Five mains wires, 0.75–2.5 mm², some with collared ferrules, are pushed by hand into a DIN rail supply. This housing guides them and keeps the poles apart.

In mm: x from the row's middle, y from the wire axes toward their contact faces, z inward from the entry face. Poles: x 0, ±5.3, ±10.6.

- Front panel: opening 28.2 wide, y −10.7 to 3.6; back face z 3.5.
- Each pole has a copper channel, x −1.7 to 2.4 from it, y −17.4 to 1.8, with its contact face, y 1.2, from z 11.2. It takes the clamping force.
- A hairpin spring lies in the channel, its bow at z 4.6, its leg 60° across the wire's path. Both load from behind.
- A back closes it at z 21.
- A 2.5 wide blade at y −4.4 releases the wire.

Wires pull 50 N or push 40 N. Air: 50 °C. Quantity: 30,000 a year.

Mains poles only 5.3 mm apart need an insulating, flame-retardant body, so I mould it in PA6 V0. The copper channels take the clamping force, so the nylon is not squeezed for years.

The body is 13.7 mm high through the panel and 21.7 mm behind it. The step forms a shoulder that bears on the panel when a wire is pulled: 50 / (7.7 × 27.6) = 0.24 MPa.

Each entry is round and narrows from 4.6 to 4.3 mm, then by a 1 mm cone to 3 mm. The cone stops a ferrule's collar. It also shifts the bore 0.3 mm off the axis, so its edge meets the contact face and the wire does not butt against the copper's end.

The release hole is 2.8 mm wide and drafts to just under 2.6, enough for the 2.5 mm blade. 

All five chambers open to the back, so the bars and springs drop in and the mould needs no slides.

CAD program (FreeCAD, mm):

```python
"""Input housing."""

import FreeCAD as App
import Part
from FreeCAD import Vector
from math import cos, radians, tan

PANEL_T = 2
PLAY = 0.1
DRAFT = 0.6


class MEDIUM:  # 0.75 to 2.5 mm2 stripped 10, collared ferrules to 1.5 mm2
    room = 4.2
    span = 18
    funnel = 11.2
    throat = 1.2
    bore = 3
    bar_t = 0.6
    bar_r = 0.5
    bow = 3.2


class INPUT:
    poles = 5
    pitch = 5.3
    width = 27.6
    above = 3.3
    below = 10.4
    proud = 1.5
    depth = 21
    mouth = 4.6
    release = (2.8, 3)
    release_y = 4.4
    clamp = MEDIUM


NECK_D = 0.8
FACE_T = 1.5
CELL_T = 1
SILL_T = 0.7
CONE_L = 1
SLOPE = 60


def outline(corners, x):
    """A face from corners (y, z), at x."""
    points = [Vector(x, y, z) for y, z in corners]
    return Part.Face(Part.makePolygon(points + points[:1]))


def rectangle(x, y, z, wide, high):
    """A rectangular wire centred on (x, y, z)."""
    u, v = wide / 2, high / 2
    return Part.makePolygon([Vector(x - u, y - v, z), Vector(x + u, y - v, z), Vector(x + u, y + v, z),
                             Vector(x - u, y + v, z), Vector(x - u, y - v, z)])


def widening(x, y, z, wide, high, length):
    """A block that grows by the draft from z on, downwards if length is negative."""
    grown = abs(length) * tan(radians(DRAFT))
    return Part.makeLoft([rectangle(x, y, z, wide, high),
                          rectangle(x, y, z + length, wide + 2 * grown, high + 2 * grown)], True, True)


def narrowing(x, y, wide, high, length):
    """A block that shrinks by the draft from z = 0 up."""
    inset = length * tan(radians(DRAFT))
    u, v = wide / 2, high / 2
    wedge = Part.makeWedge(-u, 0, -v, inset - v, inset - u, u, length, v, v - inset, u - inset)
    return wedge.rotated(Vector(0, 0, 0), Vector(1, 0, 0), 90).translated(Vector(x, y, 0))


def poles(block):
    return [(k - (block.poles - 1) / 2) * block.pitch for k in range(block.poles)]


def shoulder(block):
    """Where (z) a block widens behind the panel, on which it bears when a wire is pulled."""
    return block.proud + PANEL_T + PLAY


def sill(block):
    return -block.release_y - block.release[1] / 2 - SILL_T


def cage(c):
    """A current bar's outer faces: the free edges of its flanges and its web (x), under the spring and over the wire (y)."""
    web = (c.room + c.bar_t) / 2
    return web - c.room + PLAY, web, c.throat - c.span - c.bar_t, c.throat + c.bar_t


def spring_width(c):
    return c.room - PLAY - c.bar_t - 0.6 * c.bar_r


def bow(block):
    """Centre (y, z) of a clamp spring's bow."""
    c = block.clamp
    return c.throat - c.span + c.bow, shoulder(block) + CELL_T + c.bow


def chambers(block):
    """The rooms for springs and bars, open to the back; the funnels end just before the springs' legs."""
    c, (y, z), slant = block.clamp, bow(block), tan(radians(SLOPE))
    leg_y = y + (c.bow + PLAY) / cos(radians(SLOPE))
    nose, inner = z - c.bow, CELL_T - block.below
    front = outline([(block.above, 0), (block.above, c.funnel), (leg_y + (c.funnel - z) * slant, c.funnel), (sill(block), z + (sill(block) - leg_y) / slant),
                     (sill(block) - 0.2, FACE_T), (inner + 0.1, FACE_T), (inner, nose), (-2 * c.span, nose), (-2 * c.span, 0)],
                    -block.width).extrude(Vector(2 * block.width, 0, 0))
    rooms = []
    for x in poles(block):
        room = widening(x + c.bar_t / 2, c.throat - c.span / 2, FACE_T, c.room, c.span + 2 * c.bar_t, block.depth - FACE_T)
        # a ledge ahead of each bar guides the bow
        ledge = widening(x + cage(c)[0] + spring_width(c) + PLAY + c.bar_t, 0, z, 2 * c.bar_t, 3 * c.span, -z)
        rooms.append(room.cut(front).cut(ledge))
    return rooms


def block_plan(block, grown=0, z=0):
    """A block's outline behind the panel."""
    low = cage(block.clamp)[2] - CELL_T
    right, top, bottom = block.width / 2 - 0.3, block.above - 0.3, low + 0.3
    r = 0.3 + grown
    centres = [(right, top), (-right, top), (-right, bottom), (right, bottom)]
    arcs = [Part.makeCircle(r, Vector(x, y, z), Vector(0, 0, 1), 90 * k, 90 * k + 90) for k, (x, y) in enumerate(centres)]
    sides = [Vector(right, top + r, z), Vector(-right, top + r, z),
             Vector(-right - r, top, z), Vector(-right - r, bottom, z),
             Vector(-right, bottom - r, z), Vector(right, bottom - r, z),
             Vector(right + r, bottom, z), Vector(right + r, top, z)]
    edges = []
    for k, arc in enumerate(arcs):
        edges += [arc, Part.LineSegment(sides[2 * k], sides[2 * k + 1]).toShape()]
    return Part.Wire(edges)


def housing(block):
    c, wide, step = block.clamp, block.mouth, shoulder(block)
    funnel = [(0, 0, wide), (0, c.funnel - CONE_L, wide - 0.3), (c.throat - c.bore / 2, c.funnel, c.bore)]
    body = Part.makeLoft([block_plan(block), block_plan(block, block.depth * tan(radians(DRAFT)), block.depth)], True, True)
    body = body.cut(outline([(-block.below, 0), (-block.below - step * tan(radians(DRAFT)), step), (-2 * c.span, step), (-2 * c.span, 0)],
                            -block.width).extrude(Vector(2 * block.width, 0, 0)))
    for room in chambers(block):
        body = body.cut(room)
    for x in poles(block):
        # it takes a ferrule's collar, and its cone leads the wire onto the bar
        rings = [Part.Wire([Part.makeCircle(size / 2, Vector(x, y, z))]) for y, z, size in funnel]
        body = body.cut(Part.makeLoft(rings, True, True))
    for x in poles(block):
        body = body.cut(narrowing(x, -block.release_y, block.release[0], block.release[1], c.funnel))
    return body.removeSplitter()


body = housing(INPUT)
for x in poles(INPUT):  # a neck joins entry and release hole to a keyhole
    body = body.cut(narrowing(x, -INPUT.release_y / 2, INPUT.release[0], INPUT.release_y, NECK_D))

result = body.removeSplitter()
Part.show(result)
```
